A steered wheel turns on an upright 17 mm pin in two sealed double-row bearings, 17 × 40 × 17.5 mm. I need the piece that sits on the pin between them.

The bearings' housing is 76 mm tall. Its lower seat is 17.5 mm deep and its upper one 18.5, each ending at a shoulder; between them the bore is 35 mm. The housing's lower shoulder rests on the lower bearing, which carries the weight. The inner rings are 25 mm across outside, with rubber seals just beyond. A nut on top of the pin pulls the whole stack together with 12.5 kN.

That pull must never pass through the balls, whatever the housing's tolerances. The piece and the inner rings turn with the pin; the housing and the outer rings, with their seals, don't. Some damp gets in. Two per robot, 120 a year.

The nut's pull stays out of the balls only if it runs from inner ring to inner ring, and the upper bearing doesn't touch its shoulder. The shoulders are 76 − 17.5 − 18.5 = 40 mm apart. I make the spacer 41 mm long, so the upper bearing rests on it with 1 mm of air underneath, far more than either part can scatter.

It is a plain tube turned from stainless 303, which needs no plating that would change its length. The 17.2 mm bore slides over the pin. The outside is 22 mm: 1.5 mm inside the rings' edge all round, so it can't rub on the seals, and well clear of the housing's 35 mm bore.

With the 0.3 mm chamfer on the outer edges, each end face has 127 mm². The inner rings' bore edges are rounded by 0.6 to 1 mm, so at worst they touch it only from 19 mm outward, on about 76 mm². There 12.5 kN presses with about 164 MPa, which is below the 190 MPa that soft 303 bears at least before it yields.

The model, in build123d:

```python
"""Kingpin spacer."""

from build123d import *

KINGPIN_BEARING = (17, 40, 17.5, 25)  # 3203, double row: 8.8 kN static
HOUSING_H = 76
KINGPIN_SHOULDER_D = 22
BOTTOM = (Align.CENTER, Align.CENTER, Align.MIN)
outside = KINGPIN_SHOULDER_D
bore = KINGPIN_BEARING[0] + 0.2
length = HOUSING_H - 2 * KINGPIN_BEARING[2]

with BuildPart() as piece:
    Cylinder(outside / 2, length, align=BOTTOM)
    chamfer(piece.edges().filter_by(GeomType.CIRCLE), 0.3)
    Hole(bore / 2)

result = piece.part
```
